- Bearing for the hand screw that shifts a glue syringe sideways. It stands on the end of a holder plate.
- Datum: on the screw's height, at the plate's rear face; y forward, z up.
- The plate is 8 thick. Its end has M3 threads at y 4, z ±30, 7 mm deep.
- The screw's neck, 5.95 across, turns in the cheek at y 16, z 0. A nut 7 across flats on the screw pulls against the inner face with up to 8 N from a spring.
- The screw must not wobble as it is turned, so play must be small.
- Nothing may stand behind y 0, the front face of the slide that carries the holder.
- Clean indoor use; occasional glue on fingers. 500 a year.

Play in the neck would let the screw wobble, so the bore is reamed to 6 mm, which leaves 0.05 mm on the neck. The cheek is 8.5 mm thick, so the bearing is 1.4 times as long as it is wide and the screw cannot tilt much. At 8 N and finger speed, anodised aluminium against the neck is enough without a bush.

It is milled from 6061 plate, 26 x 81 with 3 mm corners, and anodised black. The depth of 26 mm leaves 7 mm of metal in front of the bore, and the rear edge is flush with the plate at y 0.

Two M3 screws hold it, 60 mm apart, which resists twisting by the hand on the screw. Their heads are sunk 3.5 mm, so the outside is smooth to wipe.

CAD program (CadQuery, mm):

```python
"""Right holder cheek. x runs outward from the plate's end; y runs backward, so the brief's y 16 is -16 here."""

import cadquery as cq

CLEARANCE = {3: 3.4, 4: 4.5, 5: 5.5, 6: 6.6, 8: 9}
SUNK = {3: 3.5, 4: 4.5, 5: 5.5, 6: 6.5}  # depth of a counterbore
TRIM_Y = -16
KNOB_BORE = 6
HOLDER_T = 8
CHEEK_T, CHEEK_D, CHEEK_H, CHEEK_SCREW_Z = 8.5, 26, 81, 30

cheek = (
    cq.Workplane("YZ")
    .center(-CHEEK_D / 2, 0)
    .rect(CHEEK_D, CHEEK_H)
    .extrude(CHEEK_T)
    .edges("|X")
    .fillet(3)
)
cheek = (
    cheek.faces(">X")
    .workplane(origin=(CHEEK_T, 0, 0))
    .pushPoints([(-HOLDER_T / 2, -CHEEK_SCREW_Z), (-HOLDER_T / 2, CHEEK_SCREW_Z)])
    .cboreHole(CLEARANCE[3], 6, SUNK[3])
)
cheek = (
    cheek.faces(">X")
    .workplane(origin=(CHEEK_T, TRIM_Y, 0))
    .hole(KNOB_BORE)
)

result = cheek
```
